The front wheel of a small mower turns on this pin, between the legs of a plastic fork. The legs' outer faces are 36 mm apart with 6.2 mm holes, and the wheel's bore is 6.3 mm. At worst the mower's whole weight, 88 N, rests on this wheel. Wet grass, soil and fertiliser get everywhere, and the wheel must come out for cleaning. On either side, up to 5 mm beyond the fork is free. Thirty thousand are wanted a year.

Taking 88 N in the middle of a 32 mm span, a 6 mm pin bends at 88 x 32 / 4 = 704 N mm, which over 21 mm³ is 33 MPa. That is low, so the holes decide the diameter.

Stainless 304 needs no plating that the wheel could rub off. It heads well from wire, and at this number a headed pin wastes far less than one turned from bar.

The head is 10 mm across and 2 mm high, enough to bear on the fork. At the other end a groove of 5 mm, 0.75 mm wide, takes a standard E-clip, so the wheel comes out without a press. Head and groove are 36.6 mm apart, which leaves 0.6 mm of play and never pinches the legs. The end is chamfered to find the second hole.

The part in build123d (millimetres):

```python
"""Caster axle."""

import math
from build123d import *

AXLE_D = 6
FORK_IN = 14
FORK_LEG = 4
AXLE_GRIP = 2 * (FORK_IN + FORK_LEG) + 0.6
AXLE_GROOVE, AXLE_GROOVE_W = 5, 0.75  # for a DIN 6799 5 clip


def outline(corners, plane=Plane.XY, grow=0.0):
    """A face with rounded corners (u, v, radius), grown all round."""
    clockwise = sum(p[0] * q[1] - p[1] * q[0] for p, q in zip(corners, [*corners[1:], corners[0]])) < 0
    corners = corners[::-1] if clockwise else corners
    points, ends = [Vector(c[0], c[1]) for c in corners], []
    for k, p in enumerate(points):
        a, b = (points[k - 1] - p).normalized(), (points[(k + 1) % len(points)] - p).normalized()
        half, convex = math.radians(a.get_angle(b)) / 2, math.copysign(1, b.cross(a).Z)
        inward, r = (a + b).normalized(), corners[k][2] and max(corners[k][2] + convex * grow, 0.3)
        p -= inward * (convex * grow / math.sin(half))
        ends.append((p + a * (r / math.tan(half)), p + inward * (r / math.sin(half) - r), p + b * (r / math.tan(half)), r))
    edges = []
    for k, end in enumerate(ends):
        edges += [Edge.make_line(ends[k - 1][2], end[0])] + ([Edge.make_three_point_arc(*end[:3])] if end[3] else [])
    face = Face(Wire(edges))
    return plane * (face if face.normal_at().Z > 0 else -face)


def section(*points):
    """A half section (r, z) or (r, z, corner radius), to revolve about z."""
    return outline([(*p, 0)[:3] for p in points], Plane.XZ)


def axle_profile():
    return [(0, -AXLE_GRIP - 3), (AXLE_D / 2 - 0.5, -AXLE_GRIP - 3), (AXLE_D / 2, -AXLE_GRIP - 2.5), (AXLE_D / 2, 0), (5, 0), (5, 1.5), (4.5, 2), (0, 2)]


def make_ring(bore, outside, high):
    with BuildPart() as part:
        revolve(section((bore / 2, 0), (outside / 2, 0), (outside / 2, high), (bore / 2, high)))
    return part.part


with BuildPart() as axle:
    revolve(section(*axle_profile()))
    add(Pos(0, 0, -AXLE_GRIP - AXLE_GROOVE_W) * make_ring(AXLE_GROOVE, 2 * AXLE_D, AXLE_GROOVE_W), mode=Mode.SUBTRACT)

result = axle.part
```
